- Job: set how far a slide's table can lift. A bracket hangs under the table's keel, and guides on it run beneath a fixed roof. The gap there should be 0.1 mm.
- The keel's underside is flat and 10.6 mm wide. The bracket's flat top is 36 mm long.
- Four M4 screws on the centreline, at 4.5 and 13.5 mm either side of the middle, clamp the bracket up against the keel, with this part between them.
- The nominal distance between keel and bracket is 0.3 mm. Tolerances, and later wear of the pads that the table slides on, call for other values in steps of 0.05 mm.
- The part must not drop out while the screws are being started.
- It sits among grease and dust, in dry rooms.
- 5,000 a year.

The gap depends on the sum of several parts, so it is cheaper to choose one thin plate at assembly than to hold them all tightly. Rolled strip has an even thickness, and stainless 430 needs no plating that would change it. Each plate is pierced and blanked in one stroke, nominally 0.3 mm thick; other thicknesses use the same outline.

It is 36 x 10 mm, as long as the bracket's top and just narrower than the keel, so the joint is backed over nearly its whole face and nothing sticks out. Four closed 4.5 mm holes go over the screws. An open-sided shim could be slipped in later, but it could also slip out.

As the sliding pads wear, the table sinks and the gap grows. A thinner shim lifts the bracket and closes it again. The corners have a 1 mm radius, and the plate is tumbled to take off burrs.

CAD program (build123d, mm):

```python
"""Keel shim."""

from build123d import *

CLEAR = {2.5: 2.9, 3: 3.4, 4: 4.5}
SHIM_T, KEEL_SHIM_W = 0.3, 10  # nominal; chosen in steps of 0.05 to set the table's lift
KEEL_SCREWS = [(x, 0) for x in (-13.5, -4.5, 4.5, 13.5)]
YOKE_WEB = 36

with BuildPart() as shim:
    with BuildSketch():
        RectangleRounded(YOKE_WEB, KEEL_SHIM_W, 1)
        with Locations(*KEEL_SCREWS):
            Circle(CLEAR[4] / 2, mode=Mode.SUBTRACT)
    extrude(amount=SHIM_T)

result = shim.part
```
